- Pushes a tilting camera always one way, so that play in its pivots, link and servo gears does not shake the picture.
- Datum (mm): tilt axis; x inward from the free end of the camera's pivot.
- Pivot: on the camera's right, seen from behind; Ø3.6, with a slot across its end, 1 wide and 2.3 deep; with the camera level, the slot rises 25° toward the rear.
- Fixed post: face 2.6 behind the axis, top 5.5 below it.
- Free length along the pivot: x −0.35 to 3.6.
- The camera turns 90°, from level to straight down. Torque wanted: 0.5 to 1.6 mN m throughout; the servo has only 5 to give.
- Humid rooms; 100,000 a year.

The torque must not grow much over a quarter turn, so I want a soft spring wound up beforehand. Five coils of 0.25 mm wire on a 5 mm mean diameter give E·d⁴/(10.8·D·n) = 190,000 × 0.0039/270 = 2.7 mN m per turn. Fitted with a quarter turn of preload it starts at 0.7 mN m and ends at 1.4. The wire then sees 32 × 1.4/(π × 0.25³) = 910 MPa, well within hard-drawn stainless spring wire, which also stands the damp.

The inside diameter is 4.75 mm. If another quarter turn closes the coils, about 4.5 mm is left, still clear of the pivot. At a pitch of 0.35 mm the coils take 5 × 0.35 + 0.25 = 2 mm along it.

One end is a straight 7 mm leg, which overlaps the post by 1.5 mm. The other turns inward as a 3.2 mm tang and drops into the pivot's slot, so the spring slides on from the end without any fastener.

CAD program (CadQuery, mm):

```python
"""Tilt spring. A leg, five coils and a tang across them, as fitted; the origin is on the tilt axis in the first coil's plane, 0.2 mm inward of the pivot's free end, and the coils run inward along x."""

import math

import cadquery as cq

SPRING_WIRE = 0.25
SPRING_R = 2.5
SPRING_TURNS = 5
SPRING_PITCH = 0.35
SPRING_LEG = 7
SPRING_TANG = 3.2
TANG_BEND = 115
TANG_BEND_R = 0.5

path = cq.Wire.makeHelix(SPRING_PITCH, SPRING_TURNS * SPRING_PITCH, SPRING_R).moved(
    cq.Location(cq.Plane.named("YZ"))
)
tangent = (SPRING_PITCH, 0, 2 * math.pi * SPRING_R)
start, end = (
    cq.Plane(origin=(x, SPRING_R, 0), xDir=(0, -1, 0), normal=tangent)
    for x in (0, SPRING_TURNS * SPRING_PITCH)
)

coils = cq.Workplane(start).circle(SPRING_WIRE / 2).sweep(path, isFrenet=True)
leg = cq.Workplane(start).circle(SPRING_WIRE / 2).extrude(-SPRING_LEG)
bend = (
    cq.Workplane(end)
    .circle(SPRING_WIRE / 2)
    .revolve(TANG_BEND, (TANG_BEND_R, 0, 0), (TANG_BEND_R, 1, 0))
)
tang = (
    cq.Workplane(end)
    .circle(SPRING_WIRE / 2)
    .extrude(SPRING_TANG)
    .rotate(
        end.toWorldCoords((TANG_BEND_R, 0, 0)),
        end.toWorldCoords((TANG_BEND_R, 1, 0)),
        TANG_BEND,
    )
)

result = coils.union(leg).union(bend).union(tang)
```
